- Long edge of a ceiling filter's frame: holds the glass-paper pack and face screen. 4,000 a year.
- Datum: outer bottom edge; sizes run inward and up.
- Gaskets, 8 mm wide and flush outside, lie at heights 0 and 69 mm along 1170 mm.
- A 570 mm end bar meets each end on a 45° plane.
- Corner keys, 3 mm thick with 35 mm legs, stand 1.2 mm in, from 1.5 to 67.5 mm high. Their screws, turned from outside, press inward.
- Screen: 2 mm thick, underside at 1.2 mm. Pack: 50 mm high, underside at 13 mm. Both edges are 7.2 ±1.5 mm in.
- Resin is poured round both, 6 mm deep, with this edge lowest.
- A 300 mm hook at mid-length reaches 3.7 mm in and pulls up at height 63.5 mm, with 275 N at worst.
- Keep beyond 20 mm in clear for air.
- Wiped with isopropyl alcohol.

Pack, screen and gaskets run along this bar, and keys and hook can share one slot, so one constant section can do it all: extruded 6063-T6, mitred at 45° and anodised. All walls are 1.2 mm, which suits extrusion.

The web stands 4.5 mm in, between the 8 mm gaskets, so what rests on the upper one bears straight down through it. Inside, two flanges reach 12.3 mm past the web and form a trough for the 6 mm of resin. A 4 mm ledge carries the pack. The pack normally overlaps it by 2.5 mm, and still by 1 mm when pushed to the far side.

Outside, a slot 3.3 mm deep and 66.6 mm high takes the keys with 0.3 mm of play in thickness. Its lips come 5.5 mm down and up from the faces, so they overlap each key by 4 mm. The hook pulls on the upper lip. With 275 N on 300 mm, the flange sees 275 x 3.9/(300 x 1.2²/6) = 15 MPa, against about 170 MPa yield.

CAD program (build123d, mm):

```python
"""Frame side."""

from build123d import *

GAP = 0.3
FILTER_L = 1170
FILTER_H = 69
WALL, FRAME_FLANGE, FRAME_LIP = 1.2, 18, 5.5
KEY_T = 3
RECESS = WALL + KEY_T + GAP
WEB_IN = RECESS + WALL
SEAT_W = 4
PACK_Z = 13


def frame_profile():
    """Inward and upward from the outer foot: a channel with a seat for the pack, and a T-slot outside for keys and hooks."""
    low = [(WEB_IN, WALL), (FRAME_FLANGE, WALL), (FRAME_FLANGE, 0), (0, 0), (0, FRAME_LIP), (WALL, FRAME_LIP), (WALL, WALL), (RECESS, WALL)]
    seat = [(WEB_IN, PACK_Z), (WEB_IN + SEAT_W, PACK_Z), (WEB_IN + SEAT_W, PACK_Z - WALL), (WEB_IN, PACK_Z - WALL)]
    return [(u, FILTER_H - z) for u, z in low] + low[::-1] + seat[::-1]


length = FILTER_L

with BuildPart() as p:
    with BuildSketch(Plane.YZ):
        Polygon(*frame_profile(), align=None)
    extrude(amount=length / 2, both=True)
    for s in (-1, 1):
        split(bisect_by=Plane((s * length / 2, 0, 0), z_dir=(-s, -1, 0)))

result = p.part
```
